An installer lays eight insulated wires in this piece, trims them and sets it on a jack's cutting blades; two hinged metal covers then push it home with 160 N. Yearly need: 500,000.

Origin on the jack's axis at the plug face, cable toward −y, z up; mm. Wires are 1.0 to 1.5 over the insulation and must stay put while the cap is handled. The blades are 0.4 thick (z) and 2.0 wide, at x ±1.275 and ±3.825, z ±4.6, tips at y −19.85; each wire crosses its blade along z and must finish at y −18.05.

The blades stand in two bars, z 3.5 to 5.7 above and below, ending at y −20.0, with channels 1.5 wide for the wires. Side walls join the bars, 10.4 apart inside. Metal ears 11.9 apart flank the bars' outer faces forward of y −17.1, and a metal hood ties the lower two at z −7.1. Below the lower bar the bars' carrier reaches back to y −16.3. A pole 1.0 × 1.6 on the bars' carrier, at x −3.9, ends at y −18.6; use it to prevent upside-down fitting. The covers press at y −22.0, outside |x| 5.2 at z 0 and 4.0 at z ±6.9, their sides are 14.1 apart inside, and their roofs are at z ±8.3. Cut wire ends must keep clear of them. Four foil-wrapped pairs arrive through the middle, as a bundle about 6.8 × 4.6.

It insulates live wires and has small snap features, so it is moulded in PA6 V0. It draws along the cable, with two slides for the outer notches.

A back plate 2.0 thick takes the covers' push and stops on the bars at y −20.0. Walls on both sides of each bar guide the cap and hold a wire across the gap where its blade enters. In the outer walls the wire snaps through a 0.9 neck into a 1.5 notch, which keeps even a 1.0 wire in.

Stuffers 1.3 wide enter the 1.5 channels and pass 0.15 from each face of the blade, so they push the wire right beside the cut. The outer faces, where the wires are trimmed, are at z ±6.9, which is 1.4 from the covers' roofs and, below, 0.2 inside the hood.

The pairs enter through a 6.8 × 4.6 hole. A pole at +x clears the fixed one. Upside down, the two meet 3.6 before home. A sunk arrow on the back shows the right way up.

The part in FreeCAD (millimetres):

```python
"""Wire cap."""

import math

import FreeCAD as App
import Part
from FreeCAD import Vector

WALL, PLAY = 1.0, 0.1
DRAFT = 0.6
ROOM_X = 5.95
CORE_X = ROOM_X - 2 * PLAY
CARRIER_X = CORE_X - PLAY
BLADE_T = 0.4
BLADE_PITCH = 2.55
ROW_Z = 4.6
BLADES = [((n - 1.5) * BLADE_PITCH, z) for z in (-ROW_Z, ROW_Z) for n in range(4)]
BASE_Y = -14.8
BLOCK_Y = -20.0
BAR_W = 2.2
CORE_D, NOTCH_D, NOTCH_NECK, STUFFER_W, STUFFER_Y = 1.4, 1.5, 0.9, 1.3, -18.8
WIRE_Y = STUFFER_Y + NOTCH_D / 2
CAP_X, CAP_Z, CAP_FRONT, CAP_BACK, FRAME_X, PAIRS_D, PAIRS_Z = 6.9, 6.9, -16.6, -22.0, 5.1, 6.8, 2.3
CAP_INNER, CAP_OUTER = ROW_Z - BAR_W / 2 - PLAY, ROW_Z + BAR_W / 2 + PLAY   # the cap's walls beside a row of blades
POLE_X, POLE_H = PAIRS_D / 2 + WALL, 1.6   # the cap's key: upside down, its pole meets the fixed one 3.6 short of home


def pad(y0, y1, x0, x1, z0, z1):
    """A block that stands on the plane at y0, reaches y1 and has drafted sides."""
    z0, z1 = sorted((z0, z1))
    d = (y1 - y0) * math.tan(math.radians(DRAFT))
    return Part.makeWedge(x0, y0, z0, z0 + d, x0 + d, x1, y1, z1, z1 - d, x1 - d)


def pairs_outline(y, grow):
    """The rounded outline of the pairs' hole at y, larger by grow on each side."""
    corner = 1.0
    r = corner + grow
    x, z = PAIRS_D / 2 - corner, PAIRS_Z - corner
    arcs = []
    for n, (cx, cz) in enumerate([(x, z), (-x, z), (-x, -z), (x, -z)]):
        angles = [math.radians(90 * n + a) for a in (0, 45, 90)]
        arcs.append(Part.Arc(*[Vector(cx + r * math.cos(a), y, cz + r * math.sin(a)) for a in angles]))
    edges = []
    for n, arc in enumerate(arcs):
        edges.append(Part.LineSegment(arcs[n - 1].EndPoint, arc.StartPoint).toShape())
        edges.append(arc.toShape())
    return Part.Wire(edges)


def pairs_hole():
    """The pairs pass through the cap here; the jacket stops behind."""
    grow = (STUFFER_Y - CAP_BACK) * math.tan(math.radians(DRAFT))
    return Part.makeLoft([pairs_outline(CAP_BACK, 0), pairs_outline(STUFFER_Y, grow)], True, True)


plate_t = BLOCK_Y - CAP_BACK
plate = Part.makeBox(2 * CAP_X, plate_t, 2 * CAP_Z, Vector(-CAP_X, CAP_BACK, -CAP_Z))
side = plate.makeFillet(
    0.4,
    [e for e in plate.Edges if e.BoundBox.XLength > 1 and e.BoundBox.YMax < CAP_BACK + plate_t / 2],
)
cap = plate.makeFillet(0.6, [e for e in plate.Edges if e.BoundBox.YLength > 1]).common(side)

# A wall on each side of each row of blades; the inner ones stand on a frame that stiffens the plate
cap = cap.fuse(pad(BLOCK_Y, STUFFER_Y, -FRAME_X, FRAME_X, -PAIRS_Z - PLAY, PAIRS_Z + PLAY))
for s in (1, -1):
    cap = cap.fuse(pad(BLOCK_Y, WIRE_Y + CORE_D / 2, -FRAME_X, FRAME_X, s * PAIRS_Z, s * CAP_INNER))
    cap = cap.fuse(pad(BLOCK_Y, CAP_FRONT, PLAY - CARRIER_X, CARRIER_X - PLAY, s * CAP_OUTER, s * CAP_Z))
cap = cap.removeSplitter().cut(pairs_hole())

# Stuffers enter the bars' channels and push each wire 0.15 from either face of its blade
stuffer_z0, stuffer_z1 = BLADE_T / 2 + 0.15, BAR_W * 0.6
stuffer_h = stuffer_z1 - stuffer_z0
stuffers = [
    Part.makeBox(
        STUFFER_W,
        STUFFER_Y - BLOCK_Y,
        stuffer_h,
        Vector(x - STUFFER_W / 2, BLOCK_Y, z + s * (stuffer_z0 + stuffer_z1) / 2 - stuffer_h / 2),
    )
    for x, z in BLADES
    for s in (1, -1)
]
cap = cap.multiFuse(stuffers).removeSplitter()

# Notches: open in the inner walls; in the outer ones the wire snaps through a neck
places = [(x, WIRE_Y) for x, _ in BLADES[:4]]
notch_h = CAP_FRONT - WIRE_Y
slot_z = CAP_INNER + PLAY
slots = [
    Part.makeBox(CORE_D, notch_h, 2 * slot_z, Vector(x - CORE_D / 2, y, -slot_z))
    for x, y in places
]
neck_y = math.sqrt((NOTCH_D / 2) ** 2 - (NOTCH_NECK / 2) ** 2)   # the neck leaves the round part here
neck = [
    Vector(NOTCH_NECK / 2, neck_y, 0),
    Vector(NOTCH_NECK / 2, 0.9, 0),
    Vector(NOTCH_D / 2, notch_h, 0),
    Vector(-NOTCH_D / 2, notch_h, 0),
    Vector(-NOTCH_NECK / 2, 0.9, 0),
    Vector(-NOTCH_NECK / 2, neck_y, 0),
]
seat = Part.Arc(neck[-1], Vector(0, -NOTCH_D / 2, 0), neck[0]).toShape()
notch = Part.Face(Part.Wire(Part.makePolygon(neck).Edges + [seat])).extrude(Vector(0, 0, 2 * CAP_Z))
notches = [notch.translated(Vector(x, y, -CAP_Z)) for x, y in places]
cap = cap.cut(slots).cut(notches).removeSplitter()

# The pole, and a sunk arrow that points up (+z)
cap = cap.fuse(
    pad(STUFFER_Y, BASE_Y - 0.2, POLE_X - WALL + PLAY, POLE_X + PLAY, -POLE_H / 2, POLE_H / 2)
)
tip = Vector(0, CAP_BACK, ROW_Z + 1)
arrow = Part.Face(
    Part.makePolygon([tip, Vector(-1, CAP_BACK, ROW_Z - 1), Vector(1, CAP_BACK, ROW_Z - 1), tip])
).extrude(Vector(0, 0.2, 0))
result = cap.cut(arrow).removeSplitter()
Part.show(result)
```
